The 100 A main breaker has two poles, one above the other, in a case of three sections. This is the top section. It closes the upper half of the upper pole. Measure x from the centre line, y forward from the buses' front face, and height from the joint with the centre section.

- Centre section: x = ±35, y = 3 to 56, with a nose x = ±28 to y = 62. Four 3 mm rivets at (-30.5, 50), (22, 56) and (±37, 13.5).
- Mechanism: reaches 8.5 mm high. Pivot pins at (-20.6, 27.5), 2.5 mm, and (-10, 54), 2 mm. A 55 N spring loads it.
- Fixed contact strap: 12 x 2.5 mm, at x = -24; insulate it from the moving cradle beside it.
- Arc chute: behind the contacts, x = -22.5 to -2.7. Its gas must leave at the left end.
- Mounting: an M4 screw from the front at x = 0, 15.8 mm high.
- Lugs: 17 mm wide at x = ±49.5, seated at y = 23 in pockets of the centre section that open upward. Their wires enter from y = 31.5 forward; cover the lugs up to y = 30, as their snap-on barriers begin at y = 30.3.
- Load strap: 12 x 2.5 mm, at x = 29.75, entering from behind.
- Handle: swings in an opening through the nose, x = -18 to -2.
- Trip shaft: at (11.5, 36), in a hub 6.6 mm across that reaches 9.9 mm high.
- Armature: hangs by an ear at (17.25, 44) that reaches 8.25 mm high.
- Calibration screw: M3, along x in the joint at y = 48, reached from the right.
- Small springs: the latch's, 3 mm across, from x = 12 to 16.5 at y = 48.5; the handle's, 6.5 mm across and 6 mm long, from (8.6, 53.8) forward, leaning 24° to the right.

Arcs are hot enough to melt ordinary plastics. Make 100,000 a year.

Arc gas rules out a plastic that melts, so the section is compression moulded in BMC, a thermoset. The pole's pockets open to the joint face, which lets the tool part there.

The mechanism's room is 8.75 mm deep under a 2.5 mm end wall, which thins to 1.25 mm over the trip shaft's hub. Blind holes in raised pads hold the ends of the pivot pins, so closing the case captures them.

Four sleeves, 6.4 mm in diameter, reach 6 mm into the centre section. They line up the two sections and carry the rivets across the joint inside insulation. A shield 2.2 mm thick reaches 8.6 mm across the joint, between the fixed strap and the cradle.

Half of the exhaust duct is moulded here, 3 mm wide and 4.5 mm deep. It starts behind the arc chute and leads to the left end, away from the operator.

A foot 5 mm thick stands up from the top for the mounting screw. Its 4.5 mm slot is open at the end, so the screw does not fight the breaker's other fixings over height.

The pocket for the fixed contact strap is 6.25 mm deep only to x = -43, then falls at 45° with the strap's edge and ends at x = -49.25. The wing above it slopes down too, and stays at least 1.25 mm thick over the pocket. At full depth out to x = -57.5, the pocket would cut a slit 2.8 mm wide and 11 mm long through the top, with the strap, live even with the breaker off, about 4 mm down in it.

The same pocket's rear end, at y = 9.5, leaves a wall of 1.6 mm to the exhaust duct. At y = 8 the wall would be only 0.1 mm, too thin for BMC to fill. The strap's designer is asked to end the strap at y = 9.7 instead of 8, which clears the pocket's drafted end; its contact tip starts at y = 12 and keeps its whole seat. The centre section's designer is asked to end the other half of the pocket at y = 9.5 too.

CAD program (FreeCAD, mm):

```python
"""Upper case. The joint face is at z = 0; the section is drawn upward and mirrored at the end, so its height runs toward -z."""

import math
import FreeCAD as App
import Part
from FreeCAD import Vector

LEFT, RIGHT = -1, 1
DRAFT = 0.6
WALL = 2.5
HOLD_DOWN = (0, 468)  # the mounting screw: x, and height above the panel's lower end, as for BREAKER_Y
STRAP = 2.5
M4_HOLE = 4.5
BREAKER_Y, POLE = 442.2, 10
CASE_X = 35
CASE_Y = (3, 56)
CASE_END = 11.25
NOSE_X = 28
NOSE_Y = 62
TOWER_X = 60.5
NOSE_END, LEGENDS, SLOT = 10.3, [(-27, -19.5), (-0.5, 11.5)], 16
LUG_Y = 23
PAD_X = 57.5
LINE_EDGE = 43  # from here outward the line strap's upper edge falls at 45 degrees
SILL = 7
BUTTRESS = (62.5, LUG_Y + 3.5)  # the centre section's outermost wall; here its x ends the calibration screw's bore
FORK = (14, 5)  # the foot under the top screw
CASE_RIVETS, RIVET_HOLE, RIVET_SEAT = [(-30.5, 50), (22, 56), (-37, 13.5), (37, 13.5)], 3.4, 17.5
SLEEVE = (6.4, 6)  # sleeves carry the rivets across the case's joints and lead the sections together
DUCT, DUCT_PATH, BELLY = (3, 9), [(20.5, 1.6), (25.3, 6.4), (64, 6.4)], [(-23, 4), (-23, -2.2), (21, -2.2), (27.2, 4)]
HUB = (-10, 54)
HUB_HALF = 5.9
HUB_PIN = (2, 16)
ROOM = 8.75
NARROW = 6.25
FIXED_X = -23
RISER_X = 28.5
FLOOR = 5
ROOF = 57.5
STOP_X, STOP_Y = -2.5, 18.55  # the wall at the arc chute's right end stops the open arm and the fallen cradle
CHUTE_X, CHUTE_Y, LINER = (-22.5, STOP_X - 0.2), (3, 10.7), 2.2
PLATE = 1
PLATES = [-20 + 2.6 * i for i in range(5)]
ROOM_OUTLINE = [(FIXED_X - 0.1, CHUTE_Y[0] - 0.1), (STOP_X, CHUTE_Y[0] - 0.1), (STOP_X, STOP_Y), (0.5, STOP_Y - 1.2), (0.5, FLOOR), (19.6, FLOOR),
                (24.1, 9.5), (30, 9.5), (30, 17.5), (26.3, 17.5), (26.3, 31), (30, 31), (30, 34), (31.4, 34), (31.4, 51), (15, 51), (15, 40.3), (12, 40.3),
                (12, 44.3), (9, 44.3), (9, 45.8), (11, 51), (12, 52.3), (8, ROOF), (-22, ROOF), (-25.3, 51), (-25.3, 44.5), (-32, 43), (-32, LUG_Y - 0.1),
                (FIXED_X - 0.1, LUG_Y - 0.1, 4.9)]
SHIELD, SHIELD_PATH = 2.2, [(-31.8, LUG_Y + 1.3), (FIXED_X + 1.3, LUG_Y + 1.3, 4.3), (FIXED_X + 1.3, 18.6)]  # between fixed strap and cradle
LINE_Y = LUG_Y - STRAP / 2
LOAD_Y = STRAP / 2
UPRIGHT = {LEFT: FIXED_X - STRAP / 2, RIGHT: RISER_X + STRAP / 2}
LINE_PATH = {s: [(s * PAD_X, LINE_Y), (UPRIGHT[s], LINE_Y, STRAP), (UPRIGHT[s], y)] for s, y in ((LEFT, 9.5), (RIGHT, 50))}  # the left one ends 1.6 mm from the duct
LOAD_PATH = {s: [(s * 44, LOAD_Y), (UPRIGHT[s], LOAD_Y, STRAP), (UPRIGHT[s], y)] for s, y in ((LEFT, 19.5), (RIGHT, 50))}
TAIL = (HUB[0] + 18 * math.sin(math.radians(84)), HUB[1] - 18 * math.cos(math.radians(84)))
TAIL_R = 1.8
CRADLE = 1.5
PIVOT = (-20.6, 27.5)
PIVOT_PIN = (2.5, 12)
LATCH = 1.5
LATCH_X = 16.5
LATCH_HALF = 8.25
LATCH_PIVOT = (LATCH_X + LATCH / 2, 44)
SHAFT_AT = (11.5, 36)
SHAFT_HUB = 6.6
SHAFT_COLLAR = 9.2
ADJUST_Y, ADJUST_NUT, ADJUST_HOLE, SEAL = 48, 31.6, 3.4, 4.5
LATCH_SPRING, LATCH_SPRING_Y = dict(wire=0.4, outer=3, active_coils=6, free_length=7, fitted_length=4.5, ends="closed"), 48.5
LATCH_SEAT = LATCH_X - LATCH_SPRING["fitted_length"]
HANDLE_SPRING = dict(wire=0.55, outer=6.5, active_coils=6.5, free_length=18, fitted_length=6, ends="closed")  # shows a trip, and helps to reset
UP = Vector(0, 0, 1)
HANDLE_SEAT = App.Placement(Vector(*TAIL, 0), App.Rotation(UP, -24)) * App.Placement(Vector(0, TAIL_R, 0), App.Rotation())


def oblong(x0, x1, y0, y1, r=0):
    return [(x0, y0, r), (x1, y0, r), (x1, y1, r), (x0, y1, r)]


def disc(at, d, start, end, draft=DRAFT):
    """A round prism from start to end; draft narrows it toward the end."""
    height = abs(end - start)
    base, way = Vector(*at, start), Vector(0, 0, 1 if end > start else -1)
    if not draft:
        return Part.makeCylinder(d / 2, height, base, way)
    return Part.makeCone(d / 2, d / 2 - height * math.tan(math.radians(draft)), height, base, way)


def band(path, thick):
    """The section of a bent sheet or rib along its centre line; a third number is the inside radius."""
    points, left, right = [Vector(p[0], p[1], 0) for p in path], [], []
    ways = [(b - a).normalize() for a, b in zip(points, points[1:])]
    for p, corner, u, v in zip(points, path, ways[:1] + ways, ways + ways[-1:]):
        mitre = UP.cross(u + v) * (thick / 2 / (1 + u.dot(v)))
        for edge, s in ((left, 1), (right, -1)):
            q = p + mitre * s
            edge.append((q.x, q.y, *[r if s * u.cross(v).z > 0 else r + thick for r in corner[2:]]))
    return right + left[::-1]


def drafted(points, start, end):
    """A polygon extruded from start to end; the draft narrows it toward the end. A third number rounds that corner."""
    if sum(a[0] * b[1] - b[0] * a[1] for a, b in zip(points, points[1:] + points[:1])) < 0:
        points = points[::-1]
    inset = abs(end - start) * math.tan(math.radians(DRAFT))
    rise = Vector(0, 0, end - start)
    spots = [Vector(p[0], p[1], start) for p in points]
    walls, rails = [], []
    for corner, a, p, b in zip(points, spots[-1:] + spots[:-1], spots, spots[1:] + spots[:1]):
        u, v = (p - a).normalize(), (b - p).normalize()
        mitre = UP.cross(u + v) * (1 / (1 + u.dot(v)))
        r = corner[2] if len(corner) > 2 else 0
        if r:
            side = 1 if u.cross(v).z > 0 else -1
            centre = p + mitre * (side * r)
            pair = []
            for inward in (UP.cross(u), UP.cross(v)):
                foot = centre - inward * (side * r)
                pair.append((foot, foot + inward * inset + rise))
            walls.append(Part.makeLine(*pair[0]).revolve(centre, Vector(0, 0, side), math.degrees(u.getAngle(v))))
            rails.append(pair)
        else:
            rail = (p, p + mitre * inset + rise)
            rails.append([rail, rail])
    for (_, a), (b, _) in zip(rails, rails[1:] + rails[:1]):
        walls.append(Part.Face(Part.makePolygon([a[0], b[0], b[1], a[1], a[0]])))
    caps = []
    for z in (start, end):
        rim = [e for wall in walls for e in wall.Edges if abs(e.CenterOfMass.z - z) < 1e-6]
        caps.append(Part.Face(Part.Wire(Part.sortEdges(rim)[0])))
    shell = Part.makeShell(walls + caps)
    shell.sewShape()
    return Part.makeSolid(shell)


def along_y(points, y0, y1):
    """A section drawn in x and z, extruded along y."""
    corners = [Vector(x, y0, z) for x, z in points]
    return Part.Face(Part.makePolygon(corners + corners[:1])).extrude(Vector(0, y1 - y0, 0))


def handed(points, side):
    return [(side * x, *rest) for x, *rest in points]


def symmetric(half):
    return half + handed(half, LEFT)[::-1]


def pin_seat(at, pin, mouth):
    """A blind hole with a lead-in."""
    d, length = pin
    return disc(at, d + 0.1, 0, length / 2 + 0.1, 0).fuse(disc(at, d + 0.9, mouth, mouth + 0.5, 45))


def pole_room(fed):
    """Half the room of the pole that is fed from that side, from its joint face up"""
    plenum = (PLATES[0] - PLATE / 2 if fed == RIGHT else CHUTE_X[1] - LINER, DUCT_PATH[0][1])
    cradle, handle, spring = CRADLE / 2 + 0.15, HUB_HALF + 0.2, HANDLE_SPRING["outer"] / 2 + 0.25
    room = drafted(ROOM_OUTLINE, 0, ROOM)
    room = room.cut([disc(PIVOT, 5.4, ROOM, cradle), disc(HUB, 5.4, ROOM, handle), drafted(oblong(14, 20, 40.8, 52), ROOM, NARROW),
                     drafted(oblong(FIXED_X - 1, STOP_X + 1, CHUTE_Y[1] + 0.1, 16.5), ROOM, handle),
                     drafted(oblong(-15.5, -12.5, 30, 35), ROOM, handle)])
    room = room.cut(disc(SHAFT_AT, SHAFT_COLLAR, ROOM, NARROW))  # a collar round the trip shaft lengthens the way from pole to pole
    # the shield's root
    _, (x, y, r), (_, end) = SHIELD_PATH
    room = room.cut(drafted([(-33, end - 0.1), (x + 1.2, end - 0.1), (x + 1.2, y + 1.2, r + 2.3), (-33, y + 1.2)], ROOM, 0))
    # the line strap's pocket falls with the strap's edge, so that the sloping wing covers it
    line = drafted(band(LINE_PATH[fed], STRAP + 0.3), 0, NARROW)
    under_wing = [(0, -1), (0, NARROW + 1), (LINE_EDGE - 1, NARROW + 1), (LINE_EDGE + NARROW + 1, -1)]
    line = line.common(along_y(handed(under_wing, fed), 0, NOSE_Y))
    room = room.fuse([line, drafted(band(LOAD_PATH[-fed], STRAP + 0.3), 0, NARROW)]).removeSplitter()
    handle_pocket = drafted(oblong(-spring, spring, 0, HANDLE_SPRING["fitted_length"]), 0, spring)
    room = room.fuse([drafted(oblong(HUB[0] - SLOT / 2, HUB[0] + SLOT / 2, ROOF - 0.5, NOSE_Y + 1), 0, NARROW),
                      drafted(band([plenum, *handed(DUCT_PATH, fed)], DUCT[0]), 0, DUCT[1] / 2),
                      handle_pocket.transformed(HANDLE_SEAT.toMatrix()),
                      drafted(oblong(LATCH_SEAT, LATCH_X, LATCH_SPRING_Y - 1.7, LATCH_SPRING_Y + 1.7), 0, 1.7),
                      drafted(oblong(ADJUST_NUT - 1, ADJUST_NUT + 2.45, ADJUST_Y - 2.85, ADJUST_Y + 2.85), 0, 3.3),
                      disc(SHAFT_AT, SHAFT_HUB + 0.25, 0, POLE),
                      pin_seat(PIVOT, PIVOT_PIN, cradle), pin_seat(HUB, HUB_PIN, handle),
                      pin_seat(LATCH_PIVOT, (2.55, 2 * LATCH_HALF + 0.4), NARROW)]).removeSplitter()
    bore = Part.makeCylinder(ADJUST_HOLE / 2, BUTTRESS[0] - ADJUST_NUT, Vector(ADJUST_NUT, ADJUST_Y, 0), Vector(1, 0, 0))
    return room.fuse(bore).removeSplitter()


def case_end(fed, wings):
    """An outer section, from its joint face up; the wings close the lug pockets, sleeves and shield reach into the centre section."""
    case = drafted(oblong(-CASE_X, CASE_X, *CASE_Y, 0.8), 0, CASE_END)
    case = case.fuse([drafted(oblong(-NOSE_X, NOSE_X, CASE_Y[1] - 2, NOSE_Y, 0.8), 0, NOSE_END),
                      drafted(handed(BELLY, fed), 0, NOSE_END), wings]).removeSplitter()
    boss = drafted(oblong(CASE_X - 1, CASE_X + SEAL, ADJUST_Y - 5, ADJUST_Y + 5), 0, 4.5)  # boss round the calibration screw
    case = case.fuse(boss).removeSplitter()
    case = case.cut(pole_room(fed))
    sleeves = [disc(at, SLEEVE[0], 0, -SLEEVE[1]) for at in CASE_RIVETS]
    case = case.fuse(sleeves + [drafted(band(SHIELD_PATH, SHIELD), 0, 0.15 - ROOM)]).removeSplitter()
    for z in (CASE_END, -SLEEVE[1]):
        grow = 2 * abs(z) * math.tan(math.radians(DRAFT)) - 0.2
        case = case.cut([disc(at, RIVET_HOLE + grow, z, 0) for at in CASE_RIVETS])
    return case.cut([disc(at, 6, CASE_END, RIVET_SEAT - POLE) for at in CASE_RIVETS])


deep = RIVET_SEAT - POLE
wings = drafted(oblong(-52, 52, CASE_Y[0], LUG_Y + 3), 0, deep)
wings = wings.common(along_y(symmetric([(52, 0), (51.9, 1), (45, deep)]), 0, NOSE_Y))
wings = wings.fuse([drafted(oblong(-TOWER_X, TOWER_X, CASE_Y[0], LUG_Y + SILL), 0, WALL),  # covers the lugs below their bores
                    drafted(oblong(-TOWER_X, 0, CASE_Y[0], 10), 0, DUCT[1] / 2 + 2)])  # covers the duct
wings = wings.removeSplitter()

case = case_end(LEFT, wings)
screw = HOLD_DOWN[1] - BREAKER_Y - POLE
case = case.fuse(drafted(oblong(-FORK[0] / 2, FORK[0] / 2, CASE_Y[0], CASE_Y[0] + FORK[1]), CASE_END, screw + 5)).removeSplitter()
case = case.cut(drafted(oblong(-M4_HOLE / 2, M4_HOLE / 2, 0, LUG_Y), screw + 5, screw - 2.6))
case = case.cut([drafted(oblong(*span, NOSE_Y - 0.3, NOSE_Y + 1), CASE_END, 1.3) for span in LEGENDS])
case = case.removeSplitter()

result = case.mirror(Vector(0, 0, 0), UP)
Part.show(result)
```
